The lower, fixed end of an upright energy chain on a robot needs a vertical seat. The datum is the chain's centreline on that seat, level with the underside of a carrying bar. The bar is steel, 12 mm thick and 20 mm high; its end butts against the seat's front between 23 and 35 mm to the right.

The chain's end bracket takes M5 screws at ±21 mm, at heights 43 and 63 mm. The chain is 86 mm wide, its links start 5 mm in front of the seat, and it stands up to 1.4 m high on its own. A hard stop rocks it to and from the seat with about 17 N m. The hall is warm and oily. Make 40 a year.

The chain rocks the seat about a weld only 20 mm high, so the sheet must be stiff out of its own plane. A plain 84 x 5 mm strip would see 17 N m / 350 mm³ = 49 MPa, and would flex. Bending a second leg along its left edge turns it into an angle, which is much stiffer and costs one fold.

I laser-cut it from 5 mm S235. The seat leg is 84 mm wide, ends flush with the bar's far side, and rises 215 mm behind the first links. The side leg is 130 mm long and passes 1 mm beside the chain. Its top edge slopes from full height near the bend to 8 mm at its end, because the stiffness is needed low down, between the screws and the weld, where the leg still reaches about 100 mm or more.

The end bracket's four M5 threads are tapped into the 5 mm seat, so it is screwed on from the front.

The part in build123d (millimetres):

```python
"""Chain bracket. The brief's datum lies at (5, 49, 0); x points forward from the seat, y to the right and z up."""

import math
from collections import namedtuple
from functools import cache
from build123d import *

X, Y, Z = Vector(1, 0, 0), Vector(0, 1, 0), Vector(0, 0, 1)
SIDES = (-1, 1)
Guide = namedtuple("Guide", "width tall waist pitch screw sink height gap block_w block_l steel_l along across deep")
GUIDE_30 = Guide(28, 26, 20.5, 80, 8, 12, 45, 6, 60, 97, 70, 40, 40, 12)
GUIDE_25 = Guide(23, 22, 16.6, 60, 6, 9, 40, 5.5, 48, 84, 58, 35, 35, 8)
GUIDE_20 = Guide(20, 17.5, 14.6, 60, 5, 8.5, 30, 4.6, 44, 77.5, 50.5, 36, 32, 6)
SEAT = 1
PLATE = 15
BRACKET_T = 5
THIN = 2
TUBE = 150
DECK_Z = 620
BEAM_PAD_T = 15
TRAVERSE_RAIL_Z = DECK_Z + BEAM_PAD_T - SEAT
CARRIAGE_Z = TRAVERSE_RAIL_Z + GUIDE_30.height - SEAT
CARRIAGE_TOP = CARRIAGE_Z + PLATE
CHEEK_H = 71
SADDLE_Z = CARRIAGE_TOP + CHEEK_H - SEAT
SADDLE_TOP = SADDLE_Z + PLATE
CROSS_RAIL_Z = SADDLE_TOP - SEAT + GUIDE_25.height
ARM_PAD_T = 12
ARM_Z = CROSS_RAIL_Z + ARM_PAD_T - SEAT
ARM_TOP = ARM_Z + TUBE
ARM_NOSE = 407
HEAD_X = ARM_NOSE + PLATE - SEAT
HEAD_FACE = HEAD_X + PLATE
HEAD_FRONT = -108
HEAD_FLANGE_T = 8
PROFILE_X = HEAD_FACE - SEAT + GUIDE_20.height
PROFILE_W = 90
PROFILE_RIGHT = PROFILE_X + PROFILE_W
BRACKET_FRONT = -200
BRACKET_Z = 765
BRACKET_H = 215
BRACKET_L = 130
Chain = namedtuple("Chain", "name links pitch height width bar radius least slack start run inward reach follows rise fixed moving")
CHAIN_FOOT = 5
CHAIN_SAG = 800
CHAIN_END_SCREWS = (32, 52)
TRAVERSE_CHAIN = Chain("traverse", 37, 80, 44, 140, 32, 95, 90, 2, Vector(0, -140, DECK_Z + THIN + 27), -Y, Z, 85, 1, 119, "base", "carriage")
CROSS_CHAIN = Chain("cross", 36, 46, 38, 110, 26, 118, 85, 0.1, Vector(-140, 0, ARM_TOP + 260), -X, -Z, 430, -1, 0, "carriage", "arm")
VERTICAL_CHAIN = Chain("vertical", 38, 46, 38, 86, 34, 138, 85, 0.1, Vector(PROFILE_RIGHT - 300, -151, 860), Z, X, 1260, -1, 0, "arm", "vertical arm")
CHAINS = (TRAVERSE_CHAIN, CROSS_CHAIN, VERTICAL_CHAIN)
LOW = (Align.CENTER, Align.CENTER, Align.MIN)


def on(point, way=Z, x=None):
    """The place at a point whose z points along `way`."""
    return Location(Plane(origin=point, x_dir=x or (Y if abs(way.X) > 0.9 else X), z_dir=way))


def boss(points, way, d, length, mode=Mode.ADD):
    with Locations(*[on(p, way) for p in points]):
        Cylinder(d / 2, length, align=LOW, mode=mode)


def drill(points, way, d, depth):
    boss(points, way, d, depth, Mode.SUBTRACT)


def outline(points, radius=0, plane=Plane.XY):
    with BuildSketch(plane) as sketch:
        with BuildLine():
            Polyline(*points, close=True)
        make_face()
        if radius:
            fillet(sketch.vertices(), radius)
    return sketch.sketch


def folded(corners, thickness, plane):
    """The section of a sheet whose middle runs through these corners, bent at an inner radius of one thickness."""
    points = [Vector(p) for p in corners]
    normals = [Z.cross(b - a).normalized() for a, b in zip(points, points[1:])]
    mitres = [normals[0], *((a + b) / (1 + a.dot(b)) for a, b in zip(normals, normals[1:])), normals[-1]]
    turns = [math.copysign(1, a.cross(b).Z) for a, b in zip(normals, normals[1:])]
    edge = {side: [p + m * side * thickness / 2 for p, m in zip(points, mitres)] for side in SIDES}
    with BuildSketch(plane) as sketch:
        with BuildLine():
            Polyline(*edge[-1], *edge[1][::-1], close=True)
        make_face()
        for side in SIDES:
            for corner, turn in zip(edge[side][1:], turns):
                fillet(sketch.vertices().sort_by_distance(corner)[0], thickness * (1 if side == turn else 2))
    return sketch.sketch


def spots(places, points, z=0):
    """Where a unit's hole pattern falls, for each of its places."""
    return [(place * Pos(*p, z)).position for place in places for p in points]


def within(origin, points):
    return [Vector(p) - Vector(origin) for p in points]


def chain_pins(chain, travel=0):
    """The pins of a chain as (along the run, toward the inside) at that travel of its axis."""
    end = chain.reach + chain.follows * travel

    def path(s, run):
        hanging = min(CHAIN_SAG, run - end)
        sag = chain.rise * (hanging / CHAIN_SAG) ** 2
        radius = chain.radius + (chain.rise - sag) / 2  # a short run sags less, and the bend opens
        if s < run:
            return s, 0
        if s < run + math.pi * radius:
            angle = (s - run) / radius
            return run + radius * math.sin(angle), radius * (1 - math.cos(angle))
        u = 2 * run + math.pi * radius - s
        return u, 2 * radius + sag * max(0, 1 - (u - end) / hanging) ** 2

    run = (chain.links * chain.pitch - math.pi * chain.radius + end) / 2
    for _ in range(10):
        pins, s = [(0, 0)], 0
        for _ in range(chain.links):
            for _ in range(6):
                s += chain.pitch - math.dist(pins[-1], path(s, run))
            pins.append(path(s, run))
        run -= (pins[-1][0] - end) / 2
    return pins


@cache
def chain_places(name):
    """The links' places, then the moving end's: x along the chain, z toward the inside of its bend."""
    chain = next(c for c in CHAINS if c.name == name)
    pins = [chain.start + chain.run * u + chain.inward * v for u, v in chain_pins(chain)]
    axis = chain.run.cross(chain.inward)
    return [on(a, axis.cross(b - a), b - a) for a, b in zip(pins, pins[1:])] + [on(pins[-1], -chain.inward, -chain.run)]


def chain_end(chain, moving):
    """An end bracket's place, its x away from the links and its floor toward -z. The cross chain's fixed end stands on a shelf inside the bend."""
    return chain_places(chain.name)[-1] if moving else on(chain.start, chain.inward * (-1 if chain is CROSS_CHAIN else 1), -chain.run)


def chain_end_holes(chain):
    return [(x, j * (chain.width / 2 - 22)) for x in CHAIN_END_SCREWS for j in SIDES]


def chain_seat(chain, moving):
    """Where an end bracket's screws enter what carries it."""
    return spots([chain_end(chain, moving)], chain_end_holes(chain), -chain.height / 2 - CHAIN_FOOT)


BRACKET_AT = Vector(chain_seat(VERTICAL_CHAIN, False)[0].X - BRACKET_T, BRACKET_FRONT, BRACKET_Z)
BRACKET_BACK = HEAD_FRONT - HEAD_FLANGE_T


@cache
def make_chain_bracket():
    mid = BRACKET_T / 2
    with BuildPart() as bracket:
        extrude(folded([(BRACKET_L, mid), (mid, mid), (mid, BRACKET_BACK - BRACKET_FRONT)], BRACKET_T, Plane.XY), BRACKET_H, dir=Z)
        extrude(outline([(16, BRACKET_H), (BRACKET_L, 8), (BRACKET_L, BRACKET_H)], plane=Plane.XZ), BRACKET_T, dir=Y, mode=Mode.SUBTRACT)  # the gusset's slope
        drill(within(BRACKET_AT, chain_seat(VERTICAL_CHAIN, False)), -X, 5, BRACKET_T)
    return bracket.part


result = make_chain_bracket()
```
